This mouthpiece holds one M3 screw by vacuum, sets it upright on its hole and keeps the bit centred while the screw is driven. It wears, and is replaced alone without setting the head again.

- Screw: ISO 7045 M3 pan head, 5.6 mm across, held square.
- Bit: 4 mm in diameter, turning at 1,000 rpm as it passes through.
- Carrier: a tube 8 mm outside. From its end inward it has a 6.4 mm bore 4 mm deep, then an M6 x 0.5 thread 5 mm long.
- The screw's seat is to be 6 to 8 mm below the tube's end.
- Components round the hole leave 9 mm of free diameter.
- Vacuum 0.8 bar; the mouthpiece presses on the screw's head with 3 to 7 N, and stays 0.5 mm clear of the work.
- One per machine, 100 a year, plus spares.

Steel screw heads and a spinning bit rub here all day, so the tip is turned from 420 stainless and hardened. The wall between thread and bore is well under 1 mm, too thin for a hard skin on a soft core, so it is hardened right through.

A seat 5.7 mm wide and 1.5 mm deep holds the head square, with a 0.5 mm chamfer to lead it in. Behind the seat a 4.2 mm bore guides the bit with 0.1 mm a side. It is ground after hardening, true to the pilot. Vacuum on that bore holds the screw with 13.9 mm² x 0.08 = 1.1 N, far more than it weighs.

Outside, the tip is 8 mm wide for 8 mm, flush with the tube. Then come a 6.37 mm pilot, 3 mm long, and the M6 x 0.5 thread. The pilot centres each new tip within 0.03 mm of play, so the head needs no new setting. The turning bit drags the tip the way that unscrews it, so each tip goes in with threadlocker.

The model, in build123d:

```python
"""Nozzle tip."""

from functools import cache
from build123d import *

LEAD_IN = 0.5  # chamfer at the seat's mouth
TUBE_D = 8
TUBE_PLAY = 0.03
SEAT_D, SEAT_H, GUIDE_D, TIP_L, TIP_EDGE = 5.7, 1.5, 4.2, 8, 0.3  # seat for an ISO 7045 M3 head
TIP_PILOT, TIP_THREAD, TIP_RUN_OUT = (6.4, 3), (6, 0.5, 4), 1  # pilot: diameter, length; thread: size, pitch, length


def outline(corners, radii=None):
    """A polygon; radii: {index of a corner: its radius}."""
    with BuildSketch() as sketch:
        Polygon(*corners, align=None)
        for k, radius in (radii or {}).items():
            fillet(sketch.vertices().sort_by_distance((*corners[k], 0))[0], radius)
    return sketch.sketch


def turned(profile, mode=Mode.ADD):
    """A profile of (radius, z), about the z axis."""
    revolve(Plane.XZ * outline(profile), Axis.Z, mode=mode)


TIP_NECK = TIP_PILOT[1] + TIP_RUN_OUT
TIP_TOP, TIP_PILOT_R = TIP_L + TIP_NECK + TIP_THREAD[2], (TIP_PILOT[0] - TUBE_PLAY) / 2
TIP_BORE = [(SEAT_D / 2 + LEAD_IN, 0), (SEAT_D / 2, LEAD_IN), (SEAT_D / 2, SEAT_H), (GUIDE_D / 2, SEAT_H), (GUIDE_D / 2, TIP_TOP - TIP_EDGE), (GUIDE_D / 2 + TIP_EDGE, TIP_TOP)]
TIP_OUTSIDE = [(TIP_THREAD[0] / 2 - TIP_EDGE, TIP_TOP), (TIP_THREAD[0] / 2, TIP_TOP - TIP_EDGE), (TIP_THREAD[0] / 2, TIP_L + TIP_PILOT[1]), (TIP_PILOT_R, TIP_L + TIP_PILOT[1] - TIP_EDGE),
               (TIP_PILOT_R, TIP_L), (TUBE_D / 2, TIP_L), (TUBE_D / 2, 0)]


@cache
def make_nozzle_tip():
    """The hardened mouthpiece: it seats a screw's head square, and guides the bit just behind it. A collet screws it in and out of the tube, where its pilot centres it. z = 0 is its mouth, and the tube's end is at z = 8"""
    with BuildPart() as tip:
        turned(TIP_BORE + TIP_OUTSIDE)
    return tip.part


result = make_nozzle_tip()
```
